Two ball bearings, 25 × 42 × 9 mm, carry the stainless spindle of a wafer aligner, which must turn without any rock. A spacer 21.0 mm long already separates their outer rings, and its bore is 38 mm. What is missing is the piece between the inner rings, whose shoulders are 30.4 mm across. A locknut on the spindle presses rings and spacer together. The two bearings have about 0.1 mm of axial play between them, and this piece has to take it out. One per aligner makes 300 a year.

Length is the whole task. If both spacers were equal, the locknut would clamp the stack and leave the play in. Made 20.9 mm long, 0.1 shorter than its outer partner, this one lets the nut draw the inner rings together until the balls bear on both sides. But that is right only for a pair with just 0.1 mm of play. Bearings of this size with normal clearance, 5 to 20 µm radially, have some 0.07 to 0.13 mm axially: at a fixed 20.9 mm one pair would keep up to 0.03 mm of play, and another would be squeezed by as much. So 20.9 mm is only the nominal length, which the model below shows: the play of each pair is measured, and its ring is ground shorter than its outer spacer by that amount. For this each inner ring is pushed lightly towards the spacer's side, and a dial gauge shows how far it stands out of its outer ring; the two amounts together are the play. Bearings, ring and outer spacer then stay together as a set, and the fitter only tightens the nut. New bearings need a ring ground to them.

Turning alone does not hold such a difference reliably, so the ring is turned, parted off at 21.1 mm and then ground to the length for its pair, 20.87 to 20.93 mm. It is of 303 stainless like the spindle, and the two grow alike as they warm up.

The bore is 25.1 mm, which slides over the 25 mm seat without locating on it. The outside is 30 mm. That presses on the inner ring's shoulder alone and stays 4 mm clear of the outer spacer. Chamfers of 0.3 mm keep burrs off the ground faces.

CAD program (CadQuery, mm):

```python
"""Inner spacer."""

import cadquery as cq

SPINDLE_BEARING = (25, 42, 9)
SPACER_L, INNER_SPACER_D = 21, 30
PRELOAD = 0.1  # nominal: each inner spacer is ground shorter than its outer by the measured axial play of its own two bearings


def bush(bore, outside, length, edge=0.3):
    return (
        cq.Workplane("XY")
        .circle(outside / 2)
        .circle(bore / 2)
        .extrude(length)
        .edges("%CIRCLE")
        .chamfer(edge)
    )


result = bush(SPINDLE_BEARING[0] + 0.1, INNER_SPACER_D, SPACER_L - PRELOAD)
```
